One blade of a two-blade folding propeller for a spray drone. The propeller turns counter-clockwise seen from above.
- Propeller: 584 mm in diameter, 8.8 inch pitch.
- The blade swings on a bush of 9.8 mm outside diameter, parallel to the shaft and 29 mm from it.
- Hub and strap leave 10 mm of height at the pivot, less a 0.5 mm washer on each face.
- The motor's flat top, 76 mm in diameter, lies 11 mm below the middle of that height.
- Speed: 4,000 rpm in hover, 6,300 rpm at most, with 55 N of lift per blade.
- Both blades of a propeller fold to one side, parallel to each other.
- Sun, rain and crop spray.
- 1,800 a year.

Centrifugal pull sizes the root. About 36 g lies beyond the eye, centred 139 mm from the shaft, so at 6,300 rpm it pulls 0.036 × 0.139 × 660² = 2.2 kN. The eye is 28 mm across and 9 mm high with a 10 mm bore. A ring groove from each face leaves 142 mm² across the pivot, or 15 MPa.

The blade just outside the eye is weaker: 28 mm of chord, 5.2 mm thick, gives about 110 mm², or 20 MPa. Lift bends it there too, though the pull holds the blade nearly straight. With 6,000 MPa for the stiffness of damp nylon and 190 mm⁴ for the section, the moment is 55 / 2,200 × √(6,000 × 190 × 2,200) = 1,250 N·mm. On a section modulus of 69 mm³ that adds 18 MPa, 38 MPa in all.

Without a radius, the blade would meet the eye in a sharp corner at this very section. That could raise the 38 MPa two to three times, to the 100 MPa or so at which damp glass-filled nylon breaks, and a thrown blade can injure. So the blade leaves the eye by a short neck, 26 mm wide and 6.4 mm thick, with a 1.5 mm radius at the eye on both faces. Handbook factors for such a shoulder are about 1.6 in tension and 1.4 in bending, which makes 1.6 × 20 + 1.4 × 18 = 57 MPa. The neck then slopes into the blade at about 20 degrees, too slight a bend to raise the stress as much. The eye's faces stand only 1.3 mm above the neck, so a much larger radius would not fit.

The grooves are there for moulding. They split a 9 mm thick lump into walls of 3 to 4 mm, which cool evenly and sink less. With the corner at the eye rounded, glass-filled nylon suits the load, and 1,800 twisted blades a year justify a mould.

The chord grows to 53 mm at 68 mm from the pivot and falls to 15 mm at the tip. The angle drops from 18 to 7 degrees to hold the pitch, and thickness from 5.2 to 1.4 mm. The trailing edge is left about 0.8 mm thick so that it fills.

The part in FreeCAD (millimetres):

```python
"""Blade CCW. The origin lies on the pivot's axis, 29 mm from the shaft, at half the eye's height; x runs to the tip and z up."""

import math
import FreeCAD as App
import Part
from FreeCAD import Vector


def sin(angle):
    return math.sin(math.radians(angle))


def cos(angle):
    return math.cos(math.radians(angle))


def tan(angle):
    return math.tan(math.radians(angle))


SIDES = (1, -1)
EYE_D = 28
EYE_T = 9
EYE_BORE = 10
EYE_BLEND = 1.5  # the radius where the neck meets the eye
NECK_D, NECK_RISE, NECK_HALF = 44, 3.2, 13  # the neck slopes from its rise at the eye to nothing at this diameter, inside the blade
GATE_LAND = EYE_D / 2 - 0.4
EYE_GROOVE = [(16.6, 0), (17.4, 2.2), (18.2, 2.6), (19.8, 2.6), (20.6, 2.2), (21.4, 0)]  # cores the eye out from both faces: diameter and depth
BLADE_ROWS = [(5.5, 24, 12, 0, 5.2, 0), (15, 28, 14, 0, 5.2, 0), (24, 32, 15, 0.9, 5, 6), (36, 39, 16.5, 2.8, 4.7, 14), (50, 46, 17.5, 3.6, 4.5, 18),
              (68, 53, 19, 4, 4.3, 18), (100, 51, 18.5, 4, 3.9, 15), (145, 43, 16, 4, 3.2, 12), (190, 34, 12.5, 4, 2.5, 9),
              (230, 25, 9, 4, 1.9, 8), (263, 15, 4, 4, 1.4, 7)]
TRAILING_EDGE = 0.8
Z = Vector(0, 0, 1)


def polygon_face(points):
    return Part.Face(Part.makePolygon(points + points[:1]))


def turned(profile):
    """Revolves (diameter, station) points about the z axis, with the seam on the gate's side."""
    return polygon_face([Vector(-d / 2, 0, s) for d, s in profile]).revolve(Vector(0, 0, 0), Z, 360)


def spline(points, tangent):
    """A cubic through points at parameters 0, 1, 2 and so on, with this derivative at both ends."""
    last = len(points) - 1
    poles = [points[0], points[0] + tangent / 3] + points[1:-1] + [points[-1] - tangent / 3, points[-1]]
    # Each inner point is a weighted mean of three poles; the sweeps settle the poles far below tolerance
    for _ in range(40):
        for i in range(1, last):
            before = 1 / 4 if i == 1 else 1 / 6
            after = 1 / 4 if i == last - 1 else 1 / 6
            poles[i + 1] = (points[i] - poles[i] * before - poles[i + 2] * after) / (1 - before - after)
    curve = Part.BSplineCurve()
    curve.buildFromPolesMultsKnots(poles, [4] + [1] * (last - 1) + [4], [float(i) for i in range(last + 1)], False, 3)
    return curve


def aerofoil(hand, station, chord, ahead, up, thickness, pitch):
    """A cambered four-digit section with a rounded trailing edge; hand 1 leads toward +y."""
    def point(u, side):
        half = 5 * thickness * (0.2969 * u ** 0.5 - 0.126 * u - 0.3516 * u ** 2 + 0.2843 * u ** 3 - 0.1036 * u ** 4) + u * TRAILING_EDGE / 2
        camber = 0.14 * chord * u * (1 - u) * min(pitch / 7, 1)
        return Vector(station, hand * (ahead - u * chord * cos(pitch)), up - u * chord * sin(pitch) + camber + side * half)

    points = [point((1 - cos(a)) / 2, (a % 180 > 0) * (1 if a % 360 < 180 else -1)) for a in range(260, 621, 20)]
    return Part.Wire([spline(points, (points[1] - points[-2]) / 2).toShape()])


def blade_wing(hand):
    return Part.makeLoft([aerofoil(hand, *row) for row in BLADE_ROWS], True, False, False, 8)


def make_blade(hand):
    # The neck is turned and rounded on a core that the eye then covers, and cut to the blade's side with draft
    core, top = EYE_D - 0.3, EYE_T / 2 - 0.1
    neck = turned([(0, -top), (core, -top), (core, -NECK_RISE), (NECK_D, 0), (core, NECK_RISE), (core, top), (0, top)])
    neck = neck.makeFillet(EYE_BLEND, [e for e in neck.Edges if abs(abs(e.CenterOfMass.z) - NECK_RISE) < 0.01])
    side = NECK_HALF - EYE_T * tan(1)
    sides = polygon_face([Vector(0, y, z) for y, z in [(NECK_HALF, 0), (side, EYE_T), (-side, EYE_T),
                                                       (-NECK_HALF, 0), (-side, -EYE_T), (side, -EYE_T)]])
    blade = neck.common(sides.extrude(Vector(NECK_D, 0, 0)))

    blade = blade.fuse(blade_wing(hand))
    blade = blade.fuse(turned([(0, -EYE_T / 2), (EYE_D - 0.2, -EYE_T / 2), (EYE_D, 0.1), (EYE_D - 0.2, EYE_T / 2), (0, EYE_T / 2)]))
    blade = blade.cut(Part.makeCylinder(EYE_BORE / 2, 2 * EYE_T, Vector(0, 0, -EYE_T)))
    for s in SIDES:
        blade = blade.cut(turned([(d, s * (EYE_T / 2 - depth)) for d, depth in EYE_GROOVE]))

    # The gate's land leans back both ways from z = 0.1
    land = -GATE_LAND + EYE_T * tan(0.6)
    gate = polygon_face([Vector(x, -EYE_D / 2, 0.1 + z) for x, z in [(-EYE_D, -EYE_T), (land, -EYE_T), (-GATE_LAND, 0),
                                                                    (land, EYE_T), (-EYE_D, EYE_T)]])
    return blade.cut(gate.extrude(Vector(0, EYE_D, 0)))


result = make_blade(1)
Part.show(result)
```
